Behind a joint's motor, one plate carries the shaft's locating bearing, the brake and the drive board. Zero is its joint with the motor housing; plus is toward the motor.

- Motor housing: 66 mm bore, 17 mm deep. Windings begin at 17.5 mm, the rotor at 20 mm.
- Bearing: 12 × 24 × 6 mm, from 12 to 18 mm. The brake's plate closes its rear side.
- Brake: 46 mm across, 14 mm long, front at 12 mm; three M3 screws on a 40 mm circle.
- Board: 64 mm across, front face at −8 mm, on four 20 mm standoffs with countersunk M3 screws, on a 55 mm circle.
- Cover: joint at −6 mm, 66 mm bore.
- Four M3 tie screws and four M3 cover screws, all on a 72 mm circle.
- A flat motor plug, 15.4 × 2 mm, must pass near 26 mm radius.
- Motor leads: they bend outward beside the board, in a bay 20 mm wide that reaches 35 mm from the axis and up to −2 mm.
- Winding thermistor: its plug, 3.2 × 1.75 mm, must pass at 26 mm radius, opposite the motor plug.
- Power plug: 10 × 5.2 mm, from −8 to −2.8 mm; it leaves through the side, opposite the motor leads, by a window shared with the cover.
- Two 3 mm dowels on the screws' circle, one from the motor housing and one from the cover.

The outside runs flush at 80 mm. Brake torque is 0.6 N m and axial spring load 21 N. Quantity: 1,000 yearly.

Bearing, brake and board all hang from one floor, so the part becomes a cup that reaches up inside the motor housing. It is turned from 6061-T6 bar. The cup's bore, bearing seat and cover spigot come from one chucking and are therefore true to each other. The motor housing's spigot lies on the rim's other side; it is turned in a second chucking, on an expanding mandrel in the cup's bore, and must run true to the bearing seat within 0.02 mm.

The floor is 4.5 mm thick, which gives the brake screws 4.5 mm of thread, and stays 1 mm off the windings. The standoffs' screws are sunk 1 mm deeper, so their heads keep 2 mm away.

The bearing has a 24.01 mm seat and a 1.5 mm lip in a 28 mm boss. The boss ends 0.5 mm short of the rotor.

The cup's wall is only 1.25 mm, as it carries only the brake's 0.6 N m and the bearing's small loads. A 65.93 mm spigot, 4 mm long, centres the plate; above it the wall steps back to 65.5 mm.

A curved way, 6.5 mm wide, passes the plug. Its edges are chamfered 0.5 mm to spare the leads.

The model, in FreeCAD:

```python
"""Rear plate. Carries the locating bearing, the brake in its cup, and the drive board.

The origin is on the joint with the cover, so the brief's zero lies at z = 6 here. The Z_ heights count from the
joint module's rear face, where the brief's zero is 14. Plus is toward the motor throughout."""

import math
import FreeCAD as App
import Part
from FreeCAD import Vector

Z_PLATE = 8
Z_MOTOR_HOUSING = 14
BODY_D = 80
EDGE = 0.3  # broken edges and seams
LEAD = 0.5  # lead-in chamfers
SLIP = 0.03  # play of a dowel or a sliding hub, given to the made piece
FLOAT = 0.01  # play of a ball bearing's outer ring in its seat: G6
M3 = 3
M3_CLEAR = 3.4
SINK_HEAD_D = 6.72  # ISO 10642
PILOT_D = 66
SPIGOT_D = PILOT_D - 0.07  # H8 on f7
TIE_PCD = 72
TIES = 4
TIE_START = 30
COVER_SCREW_START = 60
HEAD_CBORE_D = 6  # more room round the head than the hole leaves the shank; clears the rear plate's spigot, and leaves 1 of wall outside
HEAD_CBORE = 3.3
DOWEL_D = 3
REAR_DOWEL_ANGLE = 180
COVER_DOWEL_ANGLE = 15  # not opposite the rear dowel, so that plate and cover seat one way only
COVER_SPIGOT = 1.2
PLATE_PILOT = 4
CUP_D = 65.5
CUP_BORE = 63
Z_CUP_FLOOR = 26
Z_CUP_TOP = 30.5
HUB_BOSS_D = 28
LIP_D = 20.5
LIP = 1.5
REAR_BEARING = (12, 24, 6, 15.8)  # 6901
Z_REAR_BEARING = Z_CUP_FLOOR  # the brake's plate holds its outer ring against the lip
Z_REAR_SHOULDER = Z_REAR_BEARING + REAR_BEARING[2]
BRAKE_PCD = 40
BRAKE_SCREWS = 3
BRAKE_START = 30
STANDOFF_PCD = 55
STANDOFFS = 4
STANDOFF_START = 30
STANDOFF_SINK = 1  # keeps the screws' heads 2 from the windings
POWER_WINDOW_W = 13
POWER_WINDOW = (5.5, 11.7)  # from, to
MOTOR_SOCKET = (270, 27.3)
LEAD_BAY = (20, 35, 4.5)  # room in plate and cover for the phase leads' bend: width, reach from the axis, corner radius
Z_LEAD_BAY = (2.2, 12)  # from, to
LEAD_SLOT_R = 26
LEAD_SLOT_W = 6.5
LEAD_SLOT = (257, 279)  # angles of its ends
THERMISTOR_ANGLE = 90


def outline(origin, *corners):
    """A turned outline as (diameter, z) about the piece's origin, from corners (diameter, height) or (diameter, height, chamfer)."""
    points = []
    for k, (d, z, *chamfered) in enumerate(corners):
        for other in (corners[k - 1], corners[(k + 1) % len(corners)]) if chamfered else ():
            share = chamfered[0] / math.hypot((other[0] - d) / 2, other[1] - z)
            points.append((d + (other[0] - d) * share, z + (other[1] - z) * share - origin))
        if not chamfered:
            points.append((d, z - origin))
    return points


def half_section(points):
    """The face that is revolved about z."""
    corners = [Vector(d / 2, 0, z) for d, z in points]
    return Part.Face(Part.makePolygon(corners + corners[:1]))


def polar(radius, angle, z=0):
    return Vector(radius * math.cos(math.radians(angle)), radius * math.sin(math.radians(angle)), z)


def polar_places(radius, count, start, z=0):
    """Places evenly spaced on a circle."""
    return [polar(radius, start + k * 360 / count, z) for k in range(count)]


REAR_SEAT_D = REAR_BEARING[1] + FLOAT
REAR_PLATE_OUTLINE = outline(
    Z_PLATE,
    (LIP_D, Z_REAR_SHOULDER + LIP, EDGE), (HUB_BOSS_D, Z_REAR_SHOULDER + LIP, LEAD), (HUB_BOSS_D, Z_CUP_TOP), (CUP_D, Z_CUP_TOP, LEAD),
    (CUP_D, Z_MOTOR_HOUSING + PLATE_PILOT + 1), (SPIGOT_D, Z_MOTOR_HOUSING + PLATE_PILOT), (SPIGOT_D, Z_MOTOR_HOUSING),
    (BODY_D, Z_MOTOR_HOUSING, EDGE), (BODY_D, Z_PLATE, EDGE), (SPIGOT_D, Z_PLATE), (SPIGOT_D, Z_PLATE - COVER_SPIGOT, EDGE),
    (CUP_BORE, Z_PLATE - COVER_SPIGOT, EDGE), (CUP_BORE, Z_CUP_FLOOR), (REAR_SEAT_D, Z_CUP_FLOOR, EDGE), (REAR_SEAT_D, Z_REAR_SHOULDER),
    (LIP_D, Z_REAR_SHOULDER))
SINK_D = SINK_HEAD_D + 2 * STANDOFF_SINK


def lead_bay(origin):
    """The phase leads' bay, in a piece whose origin lies at that height."""
    width, reach, corner = LEAD_BAY
    height = Z_LEAD_BAY[1] - Z_LEAD_BAY[0]
    box = Part.makeBox(width, width, height, Vector(reach - width, -width / 2, Z_LEAD_BAY[0] - origin))
    box = box.makeFillet(corner, [e for e in box.Edges if e.BoundBox.ZLength > height / 2])
    return box.rotated(Vector(0, 0, 0), Vector(0, 0, 1), MOTOR_SOCKET[0])


floor, bay = Z_CUP_TOP - Z_PLATE, lead_bay(Z_PLATE)
flange_t = Z_MOTOR_HOUSING - Z_PLATE
floor_t = Z_CUP_TOP - Z_CUP_FLOOR
down = Vector(0, 0, -1)

plate = half_section(REAR_PLATE_OUTLINE).revolve(Vector(0, 0, 0), Vector(0, 0, 1), 360)

holes = []
for place in polar_places(TIE_PCD / 2, TIES, TIE_START):
    holes.append(Part.makeCylinder(M3_CLEAR / 2, flange_t, place))
    holes.append(Part.makeCylinder(HEAD_CBORE_D / 2, HEAD_CBORE, place))
for place in polar_places(TIE_PCD / 2, TIES, COVER_SCREW_START):
    holes.append(Part.makeCylinder(M3 / 2, flange_t, place))
for angle in (REAR_DOWEL_ANGLE, COVER_DOWEL_ANGLE):
    holes.append(Part.makeCylinder((DOWEL_D + SLIP) / 2, flange_t, polar(TIE_PCD / 2, angle)))
for place in polar_places(BRAKE_PCD / 2, BRAKE_SCREWS, BRAKE_START, floor):
    holes.append(Part.makeCylinder(M3 / 2, floor_t, place, down))
for place in polar_places(STANDOFF_PCD / 2, STANDOFFS, STANDOFF_START, floor):
    holes.append(Part.makeCylinder(M3_CLEAR / 2, floor_t, place, down))
    holes.append(Part.makeCone(SINK_D / 2, 0, SINK_D / 2, place, down))
plate = plate.cut(holes)

# ways for the motor's and the thermistor's leads and their plugs
start, end = LEAD_SLOT
middle = (start + end) / 2
slot_end_r = LEAD_SLOT_W / 2
inner_r, outer_r = LEAD_SLOT_R - slot_end_r, LEAD_SLOT_R + slot_end_r
slot = Part.Wire([
    Part.Arc(polar(outer_r, start, floor), polar(outer_r, middle, floor), polar(outer_r, end, floor)).toShape(),
    Part.Arc(polar(outer_r, end, floor), polar(LEAD_SLOT_R, end, floor) + polar(slot_end_r, end + 90),
             polar(inner_r, end, floor)).toShape(),
    Part.Arc(polar(inner_r, end, floor), polar(inner_r, middle, floor), polar(inner_r, start, floor)).toShape(),
    Part.Arc(polar(inner_r, start, floor), polar(LEAD_SLOT_R, start, floor) + polar(slot_end_r, start - 90),
             polar(outer_r, start, floor)).toShape(),
])
plate = plate.cut([
    Part.Face(slot).extrude(Vector(0, 0, -floor_t)),
    Part.makeCylinder(slot_end_r, floor_t, polar(LEAD_SLOT_R, THERMISTOR_ANGLE, floor), down),
])
mouths = [e for e in plate.Edges if isinstance(e.Curve, Part.Circle)
          and any(abs(e.Curve.Radius - r) < 1e-4 for r in (slot_end_r, inner_r, outer_r))]
plate = plate.makeChamfer(LEAD, mouths)  # in place of grommets, which the plugs would not pass

# upper half of the power socket's window
window = Part.makeBox(
    POWER_WINDOW_W, POWER_WINDOW_W, POWER_WINDOW_W,
    Vector(-POWER_WINDOW_W / 2, (TIE_PCD - POWER_WINDOW_W) / 2, POWER_WINDOW[1] - Z_PLATE - POWER_WINDOW_W))
plate = plate.cut([window, bay])

result = plate
Part.show(result)
```
